This arm carries one motor of a 240 g folding drone. Datum: the upright hinge axis at the root's top; x outward along the arm, y left, z up, in mm.

- Hinge: a post 6.2 across; thrust face at z -8.1; pocket 8.5 high. A pocket wall at y -11.0, from x 4.5, stops the open arm. It folds by up to 119°.
- Detent: a sprung ring, 11.4 across, keyed to the post, presses down with 19 to 23 N. Its underside is at z -2.6 with the arm open. Its two lobes, along y, are 1.1 high and 47° wide on top, with 17° ramps.
- Motor: base 17 across, with three notches in its edge, 4.2 across and centred 7.4 mm out, at 30, 150 (the leads') and 270° from x; bell 18.5 across, turning above z 1.0; seat at (96.7, -10.8, -2.8), three M1.6 threads on an 11 mm circle, at 90, 210 and 330° from x. Its 10 × 3.8 plug and leads run to the root, protected from a pull.
- A cover closes the underside at z -8.1, with 1.7 mm screws at x 41 and 75, y -6.
- Thrust 1.28 N; falls from 0.5 m.
- 200,000 a year.

Flight hardly loads this arm: 1.28 N at the motor gives less than 4 MPa in the beam. Falls decide, so I take PC-ABS for toughness. One moulding joins root, beam and motor cup.

The beam is a channel, 9.6 mm wide and open below, so the leads are laid in and the mould pulls straight. Its side walls grow from 1 mm to 2 toward the root, where bending is greatest. A heel meets the stop wall, and three 2 mm ribs lead that force to the hub.

The root has a 6.4 mm bore and, from above, a well 11.8 mm across and 4 deep. Two lobes on its floor match the ring's, placed so that the ramps still bear at the stops and leave no lash.

The motor sits in a 21 mm cup, on 1.5 mm of plastic under each screw. An 11 × 4.3 slot passes the plug. A bulkhead 30 mm from the hinge holds the tied leads.

CAD program (CadQuery, mm):

```python
"""Arm B."""

import math
import cadquery as cq

THIN = 1.0  # the arm's general wall
DRAFT, SLIGHT = 1.0, 0.6
PILOT_D = 1.35
CLEAR_D = 2.0
BOSS_D = 3.8
REAR_FOLD = 119.0
ROOT_R = 7.8
ROOT_H = 8.1
POST_D, POST_PLAY, HUB_D = 6.2, 0.2, 9.2
BEAM_Y, BEAM_W = 6.0, 9.6
HEEL = [(-3, 6.9, 0), (1, 1.7, 0), (12.5, 1.7, 0.6), (12.5, 11, 0.6), (4.5, 11, 3)]
CUP_X, CUP_Y, CUP_D, CUP_RIM, MOTOR_SEAT = 96.7, 10.8, 21.0, 0.7, -2.8
BEAM_ROWS = [(6, 0, 0), (81, 0, 0), (85, 0.6, 0.2), (88, 2.4, 0.7), (94, 5.5, 0.8)]  # x, flare toward the cup, rise of the back
COVER_SCREWS = (41, 75)
WELL_D = 11.8
WELL_FLOOR = -4.0
LOBE_H, RAMP, RAMP_LEFT, CAM_ANGLE = 1.1, 17.0, 4.5, -90  # a ramp's degrees, and those that are left at the stop
LOBE_TOP = REAR_FOLD / 2 - RAMP + RAMP_LEFT
ROOT_CHANNEL, TAPER = 5.6, (20, 62)  # the beam's side walls thicken toward the root
WEB_TO_BEAM = [(1.9, 0.9, 0), (6.9, 0.9, 0), (7.3, 2.05, 0), (7.3, 3.05, 0), (1.9, 3.05, 0)]
HEEL_RIBS, HEEL_RIB_T, BULKHEAD_X, BULKHEAD_T = (4.2, 7.7, 11.2), 2.0, 29.9, 1.3  # the ribs lead the stop's force to the hub
WIRE_SLOT, HEEL_SLOT_TOP, BULKHEAD_SLOT_TOP = 2.8, -5.3, -4.0
WIRE_EXIT, WIRE_EXIT_TOP = (185, 245), WELL_FLOOR - THIN  # wide enough to stay open past the arm's stop
BASE_D = 17.0
MOTOR_PCD = 11.0
MOTOR_SCREW_ANGLES = (30, 150, 270)
LEAD_ANGLE = 210
MOTOR_FLOOR, MOTOR_GRIP, MOTOR_PILOT_H, LEAD_SLOT = 1.2, 1.5, 1.2, (11.0, 4.3)  # the slot passes the motor's plug
MOTOR_WASHER, BASE_NOTCH_R, BASE_NOTCH_D = (4.0, 0.3), 7.4, 4.2


def oblong(w, h, r, x=0.0, y=0.0):
    return [(x - w / 2, y - h / 2, r), (x + w / 2, y - h / 2, r), (x + w / 2, y + h / 2, r), (x - w / 2, y + h / 2, r)]


def outline(corners, inset=0.0, z=0.0, on="XY"):
    """A closed wire through anticlockwise corners (x, y, radius), moved inward by inset, at height z above the plane."""
    points, count = [cq.Vector(x, y) for x, y, _ in corners], len(corners)
    ways = [(points[(k + 1) % count] - points[k]).normalized() for k in range(count)]
    turns = [math.atan2(ways[k - 1].cross(ways[k]).z, ways[k - 1].dot(ways[k])) for k in range(count)]
    inward = [cq.Vector(-w.y, w.x) for w in ways]
    points = [p + (inward[k - 1] + inward[k]) * (inset / (1 + math.cos(turns[k]))) for k, p in enumerate(points)]
    reach = [max(r - math.copysign(1, t) * inset, 0.3) * math.tan(abs(t) / 2) if r else 0 for (_, _, r), t in zip(corners, turns)]
    room = [min(1, 0.97 * (points[(k + 1) % count] - points[k]).Length / (reach[k] + reach[(k + 1) % count] + 1e-9)) for k in range(count)]
    reach = [t * min(room[k - 1], room[k]) for k, t in enumerate(reach)]
    edges = []
    for k, p in enumerate(points):
        if reach[k]:
            edges.append(cq.Edge.makeTangentArc(p - ways[k - 1] * reach[k], ways[k - 1], p + ways[k] * reach[k]))
        edges.append(cq.Edge.makeLine(p + ways[k] * reach[k], points[(k + 1) % count] - ways[k] * reach[(k + 1) % count]))
    plane = cq.Workplane(on).workplane(offset=z).plane
    return cq.Wire.assembleEdges(edges).moved(cq.Location(plane))


def stack(levels, on="XY"):
    """A solid through levels (height above the plane, corners, inset)."""
    return cq.Solid.makeLoft([outline(corners, inset, z, on) for z, corners, inset in levels], True)


def prism(corners, z0, z1, draft=0.0, inset=0.0, on="XY"):
    """From z0 to z1, narrowing by the draft."""
    if not draft:
        return cq.Solid.extrudeLinear(outline(corners, inset, z0, on), [], cq.Plane.named(on).zDir * (z1 - z0))
    return stack([(z0, corners, inset), (z1, corners, inset + abs(z1 - z0) * math.tan(math.radians(draft)))], on)


def peg(x, y, z0, z1, d, draft=0.0):
    """Round, d across at z0, narrowing toward z1 by the draft."""
    base, way = cq.Vector(x, y, z0), cq.Vector(0, 0, math.copysign(1, z1 - z0))
    high = abs(z1 - z0)
    if not draft:
        return cq.Solid.makeCylinder(d / 2, high, base, way)
    return cq.Solid.makeCone(d / 2, d / 2 - high * math.tan(math.radians(draft)), high, base, way)


def turned(points, x=0.0, y=0.0, z=0.0):
    """A solid of revolution about an upright axis, from its (radius, z) section."""
    return cq.Workplane("XZ", origin=(x, y, z)).polyline(points).close().revolve(360, (0, 0, 0), (0, 1, 0)).val()


def polar(r, angle):
    return r * math.cos(math.radians(angle)), r * math.sin(math.radians(angle))


def lobes(angle):
    """Two lobes on z = 0, about that angle and opposite it, with helical ramps."""
    foot = LOBE_TOP / 2 + 1.2 * RAMP
    rows = [(-foot, -0.2 * LOBE_H), (-LOBE_TOP / 2, LOBE_H), (LOBE_TOP / 2, LOBE_H), (foot, -0.2 * LOBE_H)]

    def section(a, z):
        return cq.Wire.makePolygon([cq.Vector(*polar(r, a), h) for r, h in ((2, -0.6), (8, -0.6), (8, z), (2, z))], close=True)

    return [cq.Solid.makeLoft([section(angle + turn + a, z) for a, z in rows], True) for turn in (0, 180)]


def pilot(x, y, z, deep=4.8):
    """The pilot hole of a thread-forming screw, with its lead-in; deep is negative downward."""
    way = math.copysign(1, deep)
    return [peg(x, y, z, z + deep, PILOT_D + 0.05, SLIGHT), peg(x, y, z - 0.1 * way, z + 0.3 * way, CLEAR_D, 40)]


def beam_section(flare, rise):
    left, right = BEAM_Y - BEAM_W / 2, BEAM_Y + BEAM_W / 2 + flare
    return [(left - 0.04, -ROOT_H - 2, 0), (right + 0.04, -ROOT_H - 2, 0), (right - 0.1, -2.2 + rise, 1.4), (right - 3, -0.3 + rise, 5), (left + 3, -0.3 + rise, 5), (left + 0.1, -2.2 + rise, 1.4)]


def beam(inset=0.0):
    return stack([(x, beam_section(flare, rise), inset) for x, flare, rise in BEAM_ROWS], "YZ")


def arm_room(inset=THIN):
    under_cup = MOTOR_SEAT - MOTOR_FLOOR * inset / THIN
    near, far = ROOT_CHANNEL / 2, BEAM_W / 2 - 0.7
    plan = [(-4, -near), (TAPER[0], -near), (TAPER[1], -far), (CUP_X, -far), (CUP_X, CUP_D), (TAPER[1], far), (TAPER[0], near), (-4, near)]
    taper = prism([(x, BEAM_Y + y, 0) for x, y in plan], -ROOT_H - 1, 2, SLIGHT, inset - THIN - 0.01)
    channel = beam(inset).cut(peg(CUP_X, CUP_Y, under_cup, 5, CUP_D - 2.3 + 2 * inset, -DRAFT))
    heel = prism(HEEL, -ROOT_H - 1, -inset - 0.6, DRAFT, inset + 0.25)
    return [
        channel.intersect(taper),
        heel.intersect(taper),
        peg(0, 0, -ROOT_H - 1, -inset, 2 * (ROOT_R - inset) + 0.04, DRAFT),
        peg(CUP_X, CUP_Y, -ROOT_H - 1, under_cup, CUP_D - 2 * inset + 0.07, 2),
    ]


def around_cup(r, angle):
    x, y = polar(r, angle)
    return CUP_X + x, CUP_Y + y


def wire_exit():
    first, last = WIRE_EXIT
    return prism([(*polar(r, a), 0) for r, a in ((ROOT_R - 1.6, first), (ROOT_R + 2, first), (ROOT_R + 2, last), (ROOT_R - 1.6, last))], -ROOT_H - 1, WIRE_EXIT_TOP, 3, -0.05)


def wire_slot(first, last, top):
    r = WIRE_SLOT / 2
    section = [(BEAM_Y - r - 0.08, -ROOT_H - 1, 0), (BEAM_Y + r + 0.08, -ROOT_H - 1, 0), (BEAM_Y + r, top, 0.8), (BEAM_Y - r, top, 0.8)]
    return prism(section, first - 1.2, last + 1.2, on="YZ")


def cam_well():
    return peg(0, 0, WELL_FLOOR, 1, WELL_D, -SLIGHT)


def make_arm_a():
    arm = peg(0, 0, -ROOT_H, 0, 2 * ROOT_R, DRAFT).fuse(
        prism(HEEL, -ROOT_H, 0, DRAFT),
        beam(),
        peg(CUP_X, CUP_Y, -ROOT_H, CUP_RIM, CUP_D, 2),
    ).clean()
    arm = arm.cut(cq.Solid.makeBox(200, 100, 20, cq.Vector(-50, -50, -ROOT_H - 20))).clean()
    arm = arm.cut(*arm_room()).clean()

    # heel ribs and bulkhead, with a round-topped slot for the leads
    arm = arm.fuse(*[prism(oblong(HEEL_RIB_T, BEAM_W - 2.2, 0, x, BEAM_Y), -ROOT_H, -0.5, -SLIGHT) for x in HEEL_RIBS]).clean()
    arm = arm.fuse(prism(oblong(BULKHEAD_T, BEAM_W - 1, 0, BULKHEAD_X, BEAM_Y), -ROOT_H, 0, -SLIGHT).intersect(beam(THIN / 2))).clean()
    arm = arm.cut(
        wire_slot(HEEL_RIBS[0], HEEL_RIBS[-1], HEEL_SLOT_TOP),
        wire_slot(BULKHEAD_X, BULKHEAD_X, BULKHEAD_SLOT_TOP),
    ).clean()

    # hub with its web to the beam, the detent's well and cover bosses
    arm = arm.fuse(
        peg(0, 0, -ROOT_H, -0.5, HUB_D, -SLIGHT),
        prism(WEB_TO_BEAM, -ROOT_H, -0.8, -SLIGHT),
        peg(0, 0, WELL_FLOOR - THIN, -0.5, 2 * (ROOT_R - THIN) + 0.2, -SLIGHT),
    ).clean()
    arm = arm.cut(cam_well().cut(*[lobe.translate(cq.Vector(0, 0, WELL_FLOOR)) for lobe in lobes(CAM_ANGLE + REAR_FOLD / 2)])).clean()
    arm = arm.fuse(*[peg(x, BEAM_Y, -ROOT_H, -1.2, BOSS_D - 0.3, -SLIGHT) for x in COVER_SCREWS]).clean()
    arm = arm.cut(
        peg(0, 0, -ROOT_H, 0.1, POST_D + POST_PLAY, SLIGHT),
        peg(0, 0, -ROOT_H, -ROOT_H + 0.3, POST_D + 0.75, 45),
        wire_exit(),
    ).clean()
    arm = arm.cut(*[s for x in COVER_SCREWS for s in pilot(x, BEAM_Y, -ROOT_H, 6)]).clean()

    # motor seat
    arm = arm.cut(
        peg(CUP_X, CUP_Y, MOTOR_SEAT, CUP_RIM + 1, BASE_D + 0.15, -SLIGHT),
        turned([(0, 0), (BASE_D / 2, 0), (CUP_D / 2 - 1.4, 0.6), (CUP_D / 2 - 1.3, 4), (0, 4)], CUP_X, CUP_Y, MOTOR_SEAT + MOTOR_PILOT_H),
    ).clean()
    arm = arm.fuse(peg(*around_cup(BASE_NOTCH_R, LEAD_ANGLE + 120), MOTOR_SEAT - 0.2, MOTOR_SEAT + MOTOR_PILOT_H, BASE_NOTCH_D - 0.3, 8)).clean()
    screws = [around_cup(MOTOR_PCD / 2, a) for a in MOTOR_SCREW_ANGLES]
    arm = arm.fuse(*[peg(x, y, MOTOR_SEAT - MOTOR_GRIP, MOTOR_SEAT - 0.5, MOTOR_WASHER[0] + 0.3, -10) for x, y in screws]).clean()
    arm = arm.cut(*[peg(x, y, MOTOR_SEAT + 0.1, MOTOR_SEAT - MOTOR_GRIP - 0.1, d) for x, y, d in ((CUP_X, CUP_Y, 5.4), *((x, y, 1.9) for x, y in screws))]).clean()
    lead_slot = prism(oblong(*LEAD_SLOT, 0.8, 2.7), MOTOR_SEAT + 0.1, MOTOR_SEAT - MOTOR_GRIP - 0.1)
    lead_slot = lead_slot.rotate(cq.Vector(0, 0, 0), cq.Vector(0, 0, 1), LEAD_ANGLE).translate(cq.Vector(CUP_X, CUP_Y, 0))
    return cq.Workplane(obj=arm.cut(lead_slot).clean())


def make_arm_b():
    return make_arm_a().mirror("XZ")


result = make_arm_b()
```
